Carries an emergency stop button on the sloping roof of a plastic corner housing.

Requirements, measured from the button's axis:
- The button has a 22 mm threaded shank. Its 29.5 mm collar and a 29 mm ring nut clamp whatever lies between them.
- A yellow disc, 58 mm across and 1 mm thick, lies under the collar.
- The roof has a 44 mm round window on the same axis. Four screw bosses with pilots for 2.9 mm tapping screws stand 44 mm apart down the slope and 62 mm across it.
- The roof's flat is 67 mm long down the slope, from 33 mm above the axis to 34 mm below it. It is 50 mm across at its upper edge and 103 mm at its lower one. Beyond its two sides the roof falls away by 15°.
- The button's contacts are 43 mm across corners. It should be wired and tested before it goes into the housing.
- People strike the button with the palm. The part is in plain sight, and is wiped with cleaning agents indoors.
- 48 a year.

The button can't clamp on the roof itself, because its collar is smaller than the 44 mm window. A separate flat plate bridges the window. It also lets the button, nut and contacts be assembled and wired outside, then dropped through as one.

I choose 2 mm stainless steel 304. It needs no paint that a turning collar or a cleaning rag would wear off, and it spreads a blow over the roof round the window. It is laser-cut in one pass, with no bends.

The plate is 60 mm down the slope and 76 mm across, with 5 mm corner radii. The central hole is 22.3 mm for the shank. Four 3.4 mm holes match the bosses. Their centres lie √(22² + 31²) = 38 mm from the axis, so the screw heads stay clear of the disc's 29 mm radius.

At the plate's upper edge the roof's flat is only 53 mm across, so the two upper corners overhang it by up to 9 mm. On the bare roof they would stand as much as 2.5 mm off, where a rag or a finger can catch. Trimming them wouldn't cure this, because the plate has to reach round the upper screws, whose centres lie 1.3 mm outside the flat. I therefore ask the housing's designer for a wedge under each upper corner, in one piece with the roof. It runs 30 mm down the slope from the plate's upper edge, rises to 2.5 mm at the corner and carries the flat out to the plate's edge; the upper screws' pilots go through it. The plate then lies flat all over, and needs no bend.

The part in CadQuery (millimetres):

```python
"""Stop plate."""

import cadquery as cq

CLEAR = {3: 3.4, 4: 4.5, 5: 5.5, 6: 6.6, 8: 9, 10: 11, 12: 13.5, 16: 17.5, 20: 22}
STOP_PLATE = (60, 76, 2)
STOP_SCREW_PITCH = (44, 62)
STOP_HOLE = 22.3

result = (
    cq.Workplane("XY")
    .box(*STOP_PLATE, centered=(True, True, False))
    .edges("|Z")
    .fillet(5)
    .cut(cq.Workplane("XY").circle(STOP_HOLE / 2).extrude(STOP_PLATE[2]))
    .cut(
        cq.Workplane("XY")
        .rarray(STOP_SCREW_PITCH[0], STOP_SCREW_PITCH[1], 2, 2)
        .circle(CLEAR[3] / 2)
        .extrude(STOP_PLATE[2])
    )
)
```
